Two sealed batteries of 5.4 kg stand end to end on the floor of a control box and must not slide when the switchgear is carried or lifted. Each case is nominally 181 x 76 mm and 167 mm high, with 2 mm chamfers round its foot; makers' cases differ by a few millimetres. A strap holds them down from above, and its legs reach the floor 186 mm to either side of the pair's middle, so the part has to fit between them; the box hangs in an outdoor cabinet, and 120 sets are built a year.

The strap takes care of lifting, so this part only has to stop sideways movement. A low tray with four folded edges does that.

Inside it measures 367 x 79 mm. The pair needs 362 x 76 mm, so 5 and 3 mm are left for larger cases from another maker. Outside it is 371 mm long and fits between the strap's legs, 372 mm apart.

The edges are 20 mm high, so they catch the foot of the cases and leave the rest free. The inside bend radius is 2 mm. The chamfer on the batteries' foot clears it, and they sit flat even when pushed against an edge.

It is laser-cut and folded from 2 mm DC01 sheet and welded to the box's floor. The corners stay open by 0.3 mm between the folds: the batteries are sealed, so the tray need not hold liquid.

The part in CadQuery (millimetres):

```python
"""Battery tray.

The origin is an outer corner of its underside, with x along the pair; the pair's middle is at x = 185.5, y = 41.5.
"""

import cadquery as cq

CORNER_GAP = 0.3  # between the flanges of a pan
BOX_T = 2
BATTERY = (181, 76, 167)
TRAY = (2 * BATTERY[0] + 2 * BOX_T + 5, BATTERY[1] + 2 * BOX_T + 3, 20)  # takes the largest cases of this size


def folded(workplane, width, depth, t, r):
    """The section of a sheet with both edges folded up, drawn on a workplane."""
    zone = t + r
    return (
        workplane.moveTo(0, depth)
        .lineTo(0, zone)
        .tangentArcPoint((zone, 0), relative=False)
        .lineTo(width - zone, 0)
        .tangentArcPoint((width, zone), relative=False)
        .lineTo(width, depth)
        .lineTo(width - t, depth)
        .lineTo(width - t, zone)
        .tangentArcPoint((width - zone, t), relative=False)
        .lineTo(zone, t)
        .tangentArcPoint((t, zone), relative=False)
        .lineTo(t, depth)
        .close()
    )


def block(xs, ys, zs):
    """A box between two values on each axis."""
    return (
        cq.Workplane("XY")
        .box(xs[1] - xs[0], ys[1] - ys[0], zs[1] - zs[0], centered=False)
        .translate((xs[0], ys[0], zs[0]))
    )


def pan(w, h, depth, t, r):
    """A sheet on z = 0 with its four edges folded up, and relieved corners."""
    zone = t + r
    tray = folded(cq.Workplane("YZ").workplane(offset=zone), h, depth, t, r).extrude(w - 2 * zone)
    tray = tray.union(
        folded(cq.Workplane("XZ").workplane(offset=zone - h), w, depth, t, r).extrude(h - 2 * zone)
    )
    for y in (0, h - t):
        tray = tray.union(block((0, w), (y, y + t), (zone, depth)))
    for x in (0, w - t):
        tray = tray.union(block((x, x + t), (t + CORNER_GAP, h - t - CORNER_GAP), (zone, depth)))
    return tray


result = pan(*TRAY, BOX_T, BOX_T)
```
